- Job: closes one end of a motor's stack of stator sheets, and gives the bearing bracket a true seat.
- Datum: shaft axis, Y up.
- Sheets and bracket: octagons 310 across flats, corners cut by 46.
- Bracket's spigot: 283.92 across, 3 high, with a 5 mm dowel at (0, -148.5) that stands 4 out of the bracket.
- Eight M10 tie bolts pass at (±53, ±143) and (±143, ±53) and clamp the joint.
- Winding heads pass through the middle, out to radius 131.
- Cooling air passes in the four corners: outside radius 153, beyond 72 from both centre lines.
- The sheets must be held flat and welded to it; the bearings' alignment depends on the seat.
- Needed: 4,000 a year.

The plate has to be weldable, flat and cheap, so I laser cut it from S235 plate of 6 mm and finish it to 5 once it is welded to the stack. Seat and dowel hole are cut then too, because welding would pull a finished seat out of true.

The 284 mm opening fits the spigot with 0.08 play and clears the winding heads by 11 mm. 5 mm of thickness takes the 3 mm spigot and the 4 mm of dowel without touching the sheets. The dowel hole, 5.05, sits midway in the narrow rim at the bottom, with about 4 mm of steel on each side.

Each corner is one large air window with a single 7 mm rib on the diagonal, which links the rim to the ring while leaving the air free. The window corners are rounded 2.5. The tie bolts get 11 mm holes, which leave 5 mm to the seat.

The model, in FreeCAD:

```python
"""Stator end plate. z = 0 lies on the stack."""

import math
import FreeCAD as App
import Part
from FreeCAD import Vector

HALF_WIDTH, CORNER_CUT, CORNER_R = 155, 46, 6
CLEARANCE = {3: 3.4, 4: 4.5, 5: 5.5, 6: 6.6, 8: 9, 10: 11}
DOWEL_PLAY = 0.05
END_PLATE = 5
DUCT_WALL, DUCT_INNER, DUCT_EDGE = 7, 153, 72
TIE_ASIDE = 53
TIE_OUT = 143
SPIGOT_D = 284
JOINT_DOWEL = (0, -148.5)
JOINT_DOWEL_D = 5
MOUTH_RIB = {0: 7}
TIE_BOLTS = [p for a in (-TIE_ASIDE, TIE_ASIDE) for o in (-TIE_OUT, TIE_OUT) for p in ((a, o), (o, a))]


def upright_edges(shape):
    return [e for e in shape.Edges if e.BoundBox.ZLength > END_PLATE / 2]


def octagon(inset=0.0):
    """The body's outline, drawn in by inset."""
    h = HALF_WIDTH - inset
    c = h - (CORNER_CUT - inset * (2 - math.sqrt(2)))
    corners = [(h, -c), (h, c), (c, h), (-c, h), (-h, c), (-h, -c), (-c, -h), (c, -h)]
    outline = Part.makePolygon([Vector(x, y, 0) for x, y in corners + corners[:1]])
    body = Part.Face(outline).extrude(Vector(0, 0, END_PLATE))
    return body.makeFillet(max(CORNER_R - inset, 3), upright_edges(body))


def air_corners(inner, side, top, ribs, rounding):
    """The cooling passages of all four corners: outside the radius inner, beyond x = top and y = side, parted by ribs."""
    body = octagon(DUCT_WALL)
    walls = [
        Part.makeCylinder(inner, END_PLATE),
        Part.makeBox(2 * top, 2 * HALF_WIDTH, END_PLATE, Vector(-top, -HALF_WIDTH, 0)),
        Part.makeBox(2 * HALF_WIDTH, 2 * side, END_PLATE, Vector(-HALF_WIDTH, -side, 0)),
    ]
    for angle, width in ribs.items():
        rib = Part.makeBox(HALF_WIDTH, width, END_PLATE, Vector(HALF_WIDTH / 2, -width / 2, 0))
        for quarter in range(4):
            walls.append(rib.rotated(Vector(0, 0, 0), Vector(0, 0, 1), 45 + angle + 90 * quarter))

    # the outline's own corners are round already
    rounded = [e.CenterOfMass for e in upright_edges(body)]
    passages = []
    for passage in body.cut(walls).Solids:
        sharp = [e for e in upright_edges(passage)
                 if all(e.CenterOfMass.distanceToPoint(p) > 0.01 for p in rounded)]
        passages.append(passage.makeFillet(rounding, sharp))
    return passages


cuts = [Part.makeCylinder(SPIGOT_D / 2, END_PLATE)]
cuts += air_corners(DUCT_INNER, DUCT_EDGE, DUCT_EDGE, MOUTH_RIB, 2.5)
for x, y in TIE_BOLTS:
    cuts.append(Part.makeCylinder(CLEARANCE[10] / 2, END_PLATE, Vector(x, y, 0)))
cuts.append(Part.makeCylinder((JOINT_DOWEL_D + DOWEL_PLAY) / 2, END_PLATE, Vector(*JOINT_DOWEL, 0)))

result = octagon().cut(cuts)
Part.show(result)
```
